- Joins a parallelogram screen arm to a robot's upright head tube. Datum: the arm's pivot axis, which is level.
- Head tube: aluminium, 76 mm outside, its axis 64 mm behind the pivot.
- Arm: a channel with cheeks 34 mm apart, on an M8 bolt. A friction washer, 26 mm across and 3 mm thick, lies inside each cheek; 1,010 N clamps them.
- Lower link: 8 mm thick, 13 mm wide, on a 6 mm pin 26 mm below the pivot.
- Both swing from 40.5° below level to 50° above. The block must stop the arm at the top. The channel's web has its inner face 16 mm above the pivot line and ends 13 mm behind the pivot.
- Link force: up to about 360 N.
- 30 a year, near patients' hands.

Cheeks 34 mm apart less two washers leave 28 mm, and that is the block's width. I mill it from 6061, which can be welded to the tube. The back is a saddle of 38 mm radius, so the weld has no gap to bridge.

A slot 9 mm wide takes the link. It is open toward the arm and runs through the full height, so the link is free at both ends of its swing. Two cheeks of 9.5 mm remain, joined by 16 mm of metal at the tube. In them 360 N on the 6 mm pin presses with about 3 MPa. The pin's hole is 5.98 mm for a tight fit.

Round the 8.2 mm pivot hole the boss is 26 mm across, to back the washers. The top face lies 0.3 mm above the pivot: at 50° the web's rear edge comes down to just that height (16 cos 50° - 13 sin 50°), so the block itself is the stop. Left open, this stop traps a finger: with the arm down the edge stands 20 mm above the top face, and lifting the arm closes that gap to nothing. So I cover the joint with a rubber gaiter, 1 mm thick, from the tube to the arm, over the top and both sides. It is bonded to both once the arm is bolted on, and holes in its sides leave the bolt's ends free for a spanner. It is long enough for the 28 mm between tube and web with the arm down. At the top only 3 mm of that is left: the gaiter's two layers take 2 mm of it, and its fold is moulded to stand outward, clear of the stop. A torn gaiter opens the trap again, and must be replaced before the robot is used. The program draws the block alone; the gaiter is a part of its own and has still to be drawn. Tumbling takes off sharp edges.

CAD program (build123d, mm):

```python
"""Root block. The origin is on the pivot's axis, which runs along z, midway across the block; x points toward the arm and y up."""

import math
from build123d import *

PRESS = 0.02
TUBE_D = 76
LIFT_ROOT = 64
LIFT_SPAN = 26
LIFT_UP = 50
LIFT_DOWN = -40.5
CHANNEL_W = 40
CHANNEL_T = 3
CHANNEL_UP = 19
CHANNEL_END = 13
FRICTION_T = 3
PIVOT_HOLE = 8.2
BLOCK_W = CHANNEL_W - 2 * CHANNEL_T - 2 * FRICTION_T
BOSS_R, BLOCK_EYE, BLOCK_CORNER, FORK_DEPTH = 13, 10, 6.5, 10
LINK_T = 8
LINK_PIN = 6
FORK_W = LINK_T + 1


def polar(r, angle):
    return r * math.cos(math.radians(angle)), r * math.sin(math.radians(angle))


def outline(*corners):
    """A polygon in the open sketch; a corner with a third number is rounded to that radius."""
    with BuildSketch() as shape:
        Polygon(*[c[:2] for c in corners], align=None)
        for corner in corners:
            if len(corner) > 2:
                fillet(shape.vertices().sort_by_distance((*corner[:2], 0))[0], corner[2])
    face = shape.face()
    add(face if face.normal_at().Z > 0 else -face)


CHANNEL_LIP = CHANNEL_UP - CHANNEL_T  # the web's edge meets this block at the top of the lift, under a rubber gaiter that keeps fingers out; WRIST_STOP is for the block at the arm's far end and isn't used here
ROOT_STOP, WRIST_STOP = [polar(CHANNEL_LIP, angle)[0] - polar(CHANNEL_END, abs(angle))[1] for angle in (LIFT_UP, LIFT_DOWN)]


def block_outline(*corners):
    """Side view of a block of the screen arm: the boss of the friction pivot on a body with these corners."""
    with BuildSketch() as shape:
        outline(*corners)
        Circle(BOSS_R)
        fillet(shape.vertices().filter_by(lambda v: abs(math.hypot(v.X, v.Y) - BOSS_R) < 0.001 and abs(v.Y - corners[0][1]) < 0.001), BLOCK_CORNER)
    return shape.sketch


def root_outline():
    back, foot = math.sqrt(TUBE_D ** 2 - BLOCK_W ** 2) / 2 - LIFT_ROOT, -LIFT_SPAN - BLOCK_EYE
    return block_outline((back, ROOT_STOP), (back, foot), (BOSS_R, foot, BLOCK_EYE), (BOSS_R, 0), (0, 0), (0, ROOT_STOP))


def arm_block(shape, way):
    """Bored for the friction pivot and the link's pin, and forked toward the arm."""
    with BuildPart() as block:
        extrude(shape, BLOCK_W / 2, both=True)
        Hole(PIVOT_HOLE / 2)
        with Locations((0, -LIFT_SPAN)):
            Hole((LINK_PIN - PRESS) / 2)
        with Locations((way * (BOSS_R - FORK_DEPTH), 0)):
            Box(2 * BOSS_R, 4 * LIFT_SPAN, FORK_W, mode=Mode.SUBTRACT)
    return block.part


with BuildPart() as block:
    add(arm_block(root_outline(), 1))
    with Locations((-LIFT_ROOT, 0)):
        Cylinder(TUBE_D / 2, 4 * LIFT_SPAN, rotation=(90, 0, 0), mode=Mode.SUBTRACT)  # saddle on the head tube

result = block.part
```
